Design the plate that carries the turn drive in a robot's base: a motor and a countershaft, joined by a belt. A second belt runs from the countershaft to the main spindle.

Origin: countershaft axis, at the top of four posts with M5 threads at x ±30, y -122 and y 35 mm. The spindle is at x 97.7, y -45.6. A NEMA 23 motor hangs underneath at y -82 (38.1 mm pilot, M4 on a 47.14 mm square). The countershaft's bearing housing also hangs underneath: 37.5 mm across, three M3 threads on a 30 mm circle. Its upper bearing, 22 mm across, lies flush with its top and must be kept in. The 8 mm shaft comes up through the plate, and a 24 mm pulley hub turns 7 mm above the posts.

Both belts need at least ±1.5 mm of adjustment. They pull with 80 N (motor) and 200 N (spindle). 150 a year.

Two belts have to be tensioned independently, and slots in one flat plate can do it. The post holes are slots along the line to the spindle, so the whole plate shifts for the second belt. The motor's screw holes and its pilot opening are slots along y, for the first. All allow ±2 mm.

I mill it from 6061-T6 flat bar, 78 x 175 x 6.35 mm. That thickness leaves 0.65 mm under the turning hub, so the countershaft housing's three screws are countersunk flush: their heads reach in under the hub's edge.

A 37.5 mm seat, 1.5 mm deep and bored from below, centres the bearing housing. The hole through it is only 18 mm, so its rim keeps the 22 mm bearing in, and no separate cap is needed.

CAD program (FreeCAD, mm):

```python
"""Drive plate."""

import math
import FreeCAD as App
import Part
from FreeCAD import Vector

UP = Vector(0, 0, 1)
DOWN = Vector(0, 0, -1)
CLEARANCE = {1.6: 1.8, 2: 2.4, 2.5: 2.9, 3: 3.4, 4: 4.5, 5: 5.5, 6: 6.6}
LEAD_IN, PRESS = 0.4, 0.01  # chamfer on every seat, interference of a small bearing's outer ring


def polar(r, angle, z=0):
    return r * math.cos(math.radians(angle)), r * math.sin(math.radians(angle)), z


def circle_of(count, r, z=0, first=0):
    return [polar(r, first + 360 * k / count, z) for k in range(count)]


def square_of(side, z=0, x=0, y=0):
    return [(x + i * side / 2, y + j * side / 2, z) for i in (-1, 1) for j in (-1, 1)]


def both_sides(x, ys, z):
    return [(s * x, y, z) for s in (-1, 1) for y in ys]


def at_height(points, z):
    return [(p[0], p[1], z) for p in points]


QUARTER = 6.35
NEMA23 = dict(side=56.4, holes=47.14, thread=4, pilot=38.1, pilot_h=1.6, shaft=6.35)  # NEMA 23 face
B608 = (8, 22, 7)
STAGE_1 = 82
COUNTER_ANGLE = 155
DRIVE_PLATE = (-39, 39, -131, 44)
DRIVE_POSTS, TENSION = both_sides(30, (-122, 35), 0), 4
CARTRIDGE_L, CARTRIDGE_D, CARTRIDGE_SUNK, CARTRIDGE_SCREWS = 31, 37.5, 1.5, circle_of(3, 15, first=90)
CARTRIDGE_INSIDE = [(18, 0, 3), (B608[1] - PRESS, 3, CARTRIDGE_L)]


def drill(shape, points, way, d, depth):
    for p in points:
        shape = shape.cut(Part.makeCylinder(d / 2, depth, Vector(*p), way))
    return shape


def cone(shape, points, way, d, depth):
    for p in points:
        shape = shape.cut(Part.makeCone(d / 2, d / 2 - depth, depth, Vector(*p), way))
    return shape


def slot(shape, points, length, d, angle):
    """Slots through the plate, length between the end centres."""
    a, r = length / 2, d / 2
    wire = Part.Wire([
        Part.LineSegment(Vector(-a, -r, 0), Vector(a, -r, 0)).toShape(),
        Part.Arc(Vector(a, -r, 0), Vector(a + r, 0, 0), Vector(a, r, 0)).toShape(),
        Part.LineSegment(Vector(a, r, 0), Vector(-a, r, 0)).toShape(),
        Part.Arc(Vector(-a, r, 0), Vector(-a - r, 0, 0), Vector(-a, -r, 0)).toShape(),
    ])
    tool = Part.Face(wire).extrude(Vector(0, 0, QUARTER))
    for p in points:
        tool.Placement = App.Placement(Vector(*p), App.Rotation(UP, angle))
        shape = shape.cut(tool)
    return shape


def countersink(shape, points, way, thread, through):
    """For an ISO 10642 head."""
    shape = cone(shape, points, way, 2.24 * thread, 0.62 * thread)
    return drill(shape, points, way, CLEARANCE[thread], through)


def seat(shape, point, way, d, depth):
    """A bore with a lead-in."""
    shape = drill(shape, [point], way, d, depth)
    return cone(shape, [point], way, d + 2 * LEAD_IN, LEAD_IN)


x0, x1, y0, y1 = DRIVE_PLATE
plate = Part.makeBox(x1 - x0, y1 - y0, QUARTER, Vector(x0, y0, 0))
plate = plate.makeFillet(6, [e for e in plate.Edges if e.BoundBox.ZLength > QUARTER / 2])
plate = slot(plate, DRIVE_POSTS, TENSION, CLEARANCE[5], COUNTER_ANGLE)
plate = slot(plate, square_of(NEMA23["holes"], y=-STAGE_1), TENSION, CLEARANCE[4], 90)
plate = slot(plate, [(0, -STAGE_1, 0)], TENSION, NEMA23["pilot"] + 0.3, 90)
plate = seat(plate, (0, 0, 0), UP, CARTRIDGE_D, CARTRIDGE_SUNK)
plate = drill(plate, [(0, 0, 0)], UP, CARTRIDGE_INSIDE[0][0], QUARTER)
plate = countersink(plate, at_height(CARTRIDGE_SCREWS, QUARTER), DOWN, 3, QUARTER)

result = plate.removeSplitter()
Part.show(result)
```
